Brace for the inside corner of a horizontal frame. Two 30 mm square bars meet there at 90°, and each has an 8 mm slot along the middle of its inner face that takes M6 nuts anywhere along it. A pull on one bar, 140 N acting 20 mm from the other bar's centre line, bends the corner with about 3 N m. Assume that it can act either way and that this part takes all of it.

Both screws are tightened with a hex key from inside the corner, so their heads (10.5 mm across, 3.3 mm high) must not block each other. Nothing may stand above or below the bars. Outdoors, wet. We need 200 a year.

One bend in a short strip is enough for 3 N m. I use 3 mm 5052-H32, which bends cold without cracking at an inside radius equal to its thickness; it is laser-cut, bent once, tumbled and anodised.

The strip is 20 mm wide, so it stays within the 30 mm bars. Each leg is 28 mm long with one 6.6 mm hole 18 mm from the corner. There the screw heads keep about 9 mm from each other, and the key reaches both.

If the corner opens, a screw pulls with 3 N m / 18 mm = 167 N. The bend starts 6 mm from the corner, 12 mm from the screw, so it sees 2 N m. Over 20 x 3² / 6 = 30 mm³ that is 67 MPa, about a third of yield. If the corner closes, the bar bears on the leg's tip, 10 mm beyond the screw. The screw then pulls with 3 N m / 10 mm = 300 N and the bend sees the full 3 N m: 100 MPa, about half of yield. The strip is weakest at the hole, which sees the same 3 N m: over (20 - 6.6) x 3² / 6 = 20.1 mm³ that is 149 MPa, about three quarters of yield, which still holds. The outside of the bend has a 6 mm radius, so the legs seat flat without touching in the corner.

The model, in CadQuery:

```python
"""Corner angle. Its origin is in the bars' inside corner, at mid-height; the legs lie along X and Z, and Y is upright in the frame."""

import cadquery as cq

M6_HOLE = 6.6
JOINT_T = 3
GUSSET_HOLE_AT = 18
ANGLE_LEG, ANGLE_W = 28, 20

# The bend's centre is 2 * JOINT_T from both outer faces.
angle = (
    cq.Workplane("XZ")
    .moveTo(ANGLE_LEG, 0)
    .lineTo(2 * JOINT_T, 0)
    .tangentArcPoint((0, 2 * JOINT_T), relative=False)
    .lineTo(0, ANGLE_LEG)
    .lineTo(JOINT_T, ANGLE_LEG)
    .lineTo(JOINT_T, 2 * JOINT_T)
    .tangentArcPoint((2 * JOINT_T, JOINT_T), relative=False)
    .lineTo(ANGLE_LEG, JOINT_T)
    .close()
    .extrude(ANGLE_W / 2, both=True)
)

hole_x = cq.Workplane("XY").center(GUSSET_HOLE_AT, 0).circle(M6_HOLE / 2).extrude(JOINT_T)
hole_z = cq.Workplane("YZ").center(0, GUSSET_HOLE_AT).circle(M6_HOLE / 2).extrude(JOINT_T)

result = angle.cut(hole_x).cut(hole_z)
```
